- Where a module rail crosses a rafter on a ground-mount solar rack, this part connects the two electrically. Both are aluminium, anodised 15 microns, yielding at 240 MPa.
- Datum: centre of the crossing, on the rafter's top face.
- Rafter: an open channel with a flat lip 11.5 to 20 mm out on each side of its centreline.
- Rail: lies square across the rafter on a flat sole, 29 mm to each side of the datum. Its side walls stand 21.2 to 23 mm out.
- Two rail clamps, 40 mm wide, hook over the sole's edges. Their M8 bolts are 39 mm out along the rafter, and their heels stand 49 to 54 mm out. Heels and sole must rest at one level.
- Each bolt pulls 5.6 kN, about half of it onto the rail. Wind lifts the rail by up to 3.9 kN.
- Exposed to rain for 25 years, without upkeep of any coating.
- Quantity: 48,000 a year.

Rail and rafter touch only through their anodising, which doesn't conduct. A toothed strip between them is pressed in by the clamps that are there anyway, so the bond needs no extra screw.

The strip is 108 mm long, so it ends flush with the outer edges of both clamp heels. A shorter piece under the rail alone would leave the heels 0.5 mm low and tilt the clamps. Two 9 mm holes, 78 mm apart, pass the M8 bolts and hold the strip in place.

The eight teeth are pierced collars 0.2 mm high, four up and four down. They stand 22 mm from the middle along the rafter, directly under the rail's side walls, so the sole isn't bent between them. Across the rafter they are 14 and 17.5 mm out, over its lips.

The clamps press the rail down with 2 x 2.8 = 5.6 kN, or 1.4 kN a tooth. The worst uplift still leaves 1.7 kN on the joint.

Stainless 304, 0.5 mm thick, is harder than the aluminium and lasts outdoors uncoated. At 48,000 a year it is stamped.

The model, in CadQuery:

```python
"""Bonding strip. Bonds a rail to a rafter."""

import cadquery as cq

HOLE_M8 = 9
CLAMP_L = 40
CLAMP_OFFSET = 39
CLAMP_HEEL = 15
CLIP_T = 0.5
CLIP_CORNER = 2
TOOTH_D, TOOTH_H = 1.2, 0.2  # 0.8 kN presses a tooth home; the two clamps give it 1.4
STRIP_L, STRIP_W = 2 * (CLAMP_OFFSET + CLAMP_HEEL), CLAMP_L  # under a rail and both its clamps
STRIP_TEETH_UP, STRIP_TEETH_DOWN = (28, 44), (35, 44)  # pitch across and along the rafter: over its lips, under the rail's walls
STRIP_BLANK = (STRIP_W, STRIP_L, STRIP_TEETH_UP, STRIP_TEETH_DOWN, (-CLAMP_OFFSET, CLAMP_OFFSET), HOLE_M8)


def teeth(clip, middle, teeth_up, teeth_down, thickness, height):
    """Pierced collars that bite through the anodising: four up, four down, about y = middle."""
    for pitch, z in ((teeth_up, thickness), (teeth_down, -height)):
        collars = (
            cq.Workplane("XY", origin=(0, middle, z))
            .rarray(*pitch, 2, 2)
            .circle((TOOTH_D + thickness) / 2)
            .extrude(height)
        )
        clip = (
            clip.union(collars)
            .copyWorkplane(cq.Workplane("XY", origin=(0, middle, thickness + height)))
            .rarray(*pitch, 2, 2)
            .hole(TOOTH_D)
        )
    return clip


def toothed(width, length, teeth_up, teeth_down, bolts, bolt_hole):
    """Flat stainless strip along y."""
    clip = (
        cq.Workplane("XY")
        .box(width, length, CLIP_T, centered=(True, True, False))
        .edges("|Z")
        .fillet(CLIP_CORNER)
    )
    clip = teeth(clip, 0, teeth_up, teeth_down, CLIP_T, TOOTH_H)
    return (
        clip.copyWorkplane(cq.Workplane("XY", origin=(0, 0, CLIP_T)))
        .pushPoints([(0, y) for y in bolts])
        .hole(bolt_hole)
    )


result = toothed(*STRIP_BLANK)
```
